- Carries and wires a 69 g light-following robot kit, hand-soldered; 20,000 a year.
- Positions in mm from the tail edge's middle, x forward, y left.
- Motors 18.2 × 9.2 cross at (74.4, ±12.6), shafts 45° down and outward.
- Roller 6.5 × 11 along y at x 2.7; its 0.8 leads at y ±8.5.
- M3 screw (38.45, 0); a thumb presses 20 N there.
- Leads to 0.55: resistors, pitch 10.16, along x at (66.6, ±23.8), (80, ±23.8), diagonally outward at (51.4, ±19.1); sensors (93, ±23.4), LEDs (88.6, ±18.9), pitch 2.54 across that diagonal; transistors (40.5, ±15.2), (58.2, ±18), outer legs ±2.54 along x then y, third leg 2.54 outward then forward.
- Links 0.6: (66.4, ±1.7), (80.3, 0), (85, 0). Supply leads: (8.5, ±8.6).
- Pins to 1.0: trimmers (91, ±7.2), at y ±2.5 and 2.5 behind; switch (10.1, 14.3), pitch 3 along x.
- Fingers reach the trimmers' knobs from x 95 on.

The board is both circuit and frame, so I take 1.6 mm FR4, drilled and routed. Under the thumb it sees about 22 MPa at the screw hole, which is low for glass laminate.

A 9.2 mm motor at 45° through 1.6 mm needs 9.2 / sin 45° + 1.6 = 14.6 mm. The windows are 18.5 × 14.8 mm, so each motor leans on two opposite edges and takes its angle from them. Their corners have the cutter's 0.8 mm radius.

The tail notch is 11.8 mm wide, which leaves the 11 mm roller 0.8 mm of end play, and 6.5 mm deep, which clears its tread.

Holes follow the leads: 0.8 mm for the small parts, 1.0 mm for links and supply leads, 1.2 mm for pins and the roller's axle, 3.4 mm for the screw.

The outline is 100 × 60 mm. Two front lobes carry the sensors, and the nose between them stops at x = 95.4, which leaves the knobs free. The waist is styling.

CAD program (build123d, mm):

```python
"""Board. The solid stands on z = 0; the motors' places and their tags' eyes count z from its top face instead."""

from math import cos, radians, sin
from build123d import *

BOARD_L, BOARD_W, BOARD_T = 100, 60, 1.6
TAIL_W, TAIL_R = 49, 7.5
FLANK = [(22.5, 20.1), (33.3, 19.2)]  # where the side's three arcs meet, behind and ahead of the waist
LOBE_R = 9
SHOULDER_Y = 28.5  # where the side meets the front lobe
NOSE_X = 95.4
NOTCH_L, NOTCH_W = 6.5, 11.8
WINDOW_L, WINDOW_W, WINDOW_Y = 18.5, 14.8, 12.6
ROUTER_R = 0.8  # the cutter leaves round corners in the windows and the notch
FINE_HOLE, WIRE_HOLE, PIN_HOLE, SCREW_HOLE = 0.8, 1.0, 1.2, 3.4
MOTOR_X, MOTOR_TILT = 74.4, 45
MOTOR_SUNK = 8.6  # from the end cap's face to the middle of the window
MOTOR_W = 18.2
TAG_X = 6.6
TAG_Z = -2.2
REAR_LINK, LEFT_LINK, RIGHT_LINK = (66.4, 1.7), (80.3, 0), (85, 0)  # their holes
ROLLER_X = 2.7
DIODE_PITCH = 17
HOLDER_L = 53.5
HOLDER_GAP = 0.1  # its front wall stands against both motor frames, which keep it from turning on its screw
HOLDER_X = MOTOR_X - MOTOR_W / 2 - HOLDER_GAP - HOLDER_L / 2
LEAD_HOLE = (8.5, 8.6)
SWITCH_AT = (10.1, 14.3)
SWITCH_PITCH = 3
TRIMMER_AT = (91, 7.2)
TRIMMER_PITCH = 5
RESISTOR_PITCH = 10.16
BASE_RESISTOR, SENSOR_RESISTOR, LED_RESISTOR = (51.4, 19.1, 45), (66.6, 23.8, 0), (80, 23.8, 0)  # x, y, turn
TO92_SPREAD = 2.54
NPN_AT, PNP_AT = (40.5, 15.2), (58.2, 18)
LENS_PITCH = 2.54
EYE_TURN = 45  # the pads of LEDs and sensors face forward and outward
LED_AT = (88.6, 18.9)
SENSOR_AT = (93, 23.4)


def seat(side, x, y, turn=0):
    """The place of a left-channel part, or of its twin on the right."""
    return Location((x, side * y, 0), (0, 0, side * turn))


def motor_place(side):
    """The motor leans on the window's inner top edge and outer bottom edge, which set its tilt."""
    shaft = Vector(0, side * sin(radians(MOTOR_TILT)), -cos(radians(MOTOR_TILT)))
    window = Vector(MOTOR_X, side * WINDOW_Y, -BOARD_T / 2)
    return Plane(window - shaft * MOTOR_SUNK, x_dir=(-side, 0, 0), z_dir=shaft).location


def npn_place(side):
    return Location((NPN_AT[0], side * NPN_AT[1], 0), (0, 0, 90 - 90 * side))


def pnp_place(side):
    return Location((PNP_AT[0], side * PNP_AT[1], 0), (0, 0, -90))


def tag_eye(side, ahead):
    """The eye of a motor's front (ahead = 1) or rear (-1) solder tag."""
    return (motor_place(side) * Pos(-side * ahead * TAG_X, 0, TAG_Z)).position


LINKS = {  # hole in the board, eye of the tag
    "left rear": (Vector(REAR_LINK), tag_eye(1, -1)),
    "right rear": (Vector(REAR_LINK[0], -REAR_LINK[1]), tag_eye(-1, -1)),
    "left": (Vector(LEFT_LINK), tag_eye(1, 1)),
    "right": (Vector(RIGHT_LINK), tag_eye(-1, 1)),
}


def lead_holes():
    """Each part's holes in the board, by its reference: the drill, and the places in the order of its pins."""
    def row(place, *pins):
        return [tuple((place * Pos(*pin)).position)[:2] for pin in pins]

    axial = (-RESISTOR_PITCH / 2, 0), (RESISTOR_PITCH / 2, 0)
    triangle = (-TO92_SPREAD, 0), (0, TO92_SPREAD), (TO92_SPREAD, 0)
    track = (0, -TRIMMER_PITCH / 2), (-TRIMMER_PITCH / 2, 0), (0, TRIMMER_PITCH / 2)  # both alike: clockwise, the wiper leaves pin 1
    holes = {
        "J1": (WIRE_HOLE, row(Pos(LEAD_HOLE[0], 0), (0, LEAD_HOLE[1]), (0, -LEAD_HOLE[1]))),
        "SW1": (PIN_HOLE, row(Pos(*SWITCH_AT), (SWITCH_PITCH, 0), (0, 0), (-SWITCH_PITCH, 0))),
        "H2": (PIN_HOLE, row(Pos(ROLLER_X, 0), (0, DIODE_PITCH / 2), (0, -DIODE_PITCH / 2))),
        "M1": (WIRE_HOLE, row(Pos(), LINKS["left rear"][0], LINKS["left"][0])),
        "M2": (WIRE_HOLE, row(Pos(), LINKS["right"][0], LINKS["right rear"][0])),
    }
    for n, side in enumerate((-1, 1)):
        pair = (0, -side * LENS_PITCH / 2), (0, side * LENS_PITCH / 2)
        for k, resistor in enumerate((SENSOR_RESISTOR, BASE_RESISTOR, LED_RESISTOR), 1):
            holes[f"R{3 * n + k}"] = FINE_HOLE, row(seat(side, *resistor), *axial)
        holes[f"Q{5 + n}"] = FINE_HOLE, row(seat(side, *SENSOR_AT, EYE_TURN), *reversed(pair))  # the collector lies outward
        holes[f"D{1 + n}"] = FINE_HOLE, row(seat(side, *LED_AT, EYE_TURN), *pair)
        holes[f"RV{1 + n}"] = PIN_HOLE, row(seat(side, *TRIMMER_AT), *track)
        holes[f"Q{2 * n + 1}"] = FINE_HOLE, row(npn_place(side), *triangle)
        holes[f"Q{2 * n + 2}"] = FINE_HOLE, row(pnp_place(side), *triangle)
    return holes


def board_outline():
    lobe_x, lobe_y = BOARD_L - LOBE_R, BOARD_W / 2 - LOBE_R
    shoulder = (lobe_x - (LOBE_R**2 - (SHOULDER_Y - lobe_y) ** 2) ** 0.5, SHOULDER_Y)
    cheek = (NOSE_X, lobe_y - (LOBE_R**2 - (NOSE_X - lobe_x) ** 2) ** 0.5)
    with BuildSketch() as outline:
        with BuildLine():
            edge = Polyline((NOTCH_L, 0), (NOTCH_L, NOTCH_W / 2), (0, NOTCH_W / 2), (0, TAIL_W / 2 - TAIL_R))
            for point in ((TAIL_R, TAIL_W / 2), *FLANK, shoulder):
                edge = TangentArc(edge @ 1, point, tangent=edge % 1)
            ThreePointArc(shoulder, (BOARD_L, lobe_y), cheek)
            Line(cheek, (NOSE_X, 0))
            mirror(about=Plane.XZ)
        make_face()
        for x, radius in ((NOTCH_L, ROUTER_R), (shoulder[0], 3), (NOSE_X, ROUTER_R)):
            fillet([v for v in outline.vertices() if abs(v.X - x) < 0.01 and abs(v.Y) > 1], radius)
        with Locations((MOTOR_X, WINDOW_Y), (MOTOR_X, -WINDOW_Y)):
            RectangleRounded(WINDOW_L, WINDOW_W, ROUTER_R, mode=Mode.SUBTRACT)
    return outline.sketch


with BuildPart() as board:
    extrude(board_outline(), amount=BOARD_T, dir=(0, 0, 1))
    with Locations((HOLDER_X, 0)):
        Hole(SCREW_HOLE / 2)
    for drill, places in lead_holes().values():
        with Locations(*places):
            Hole(drill / 2)

result = board.part
```
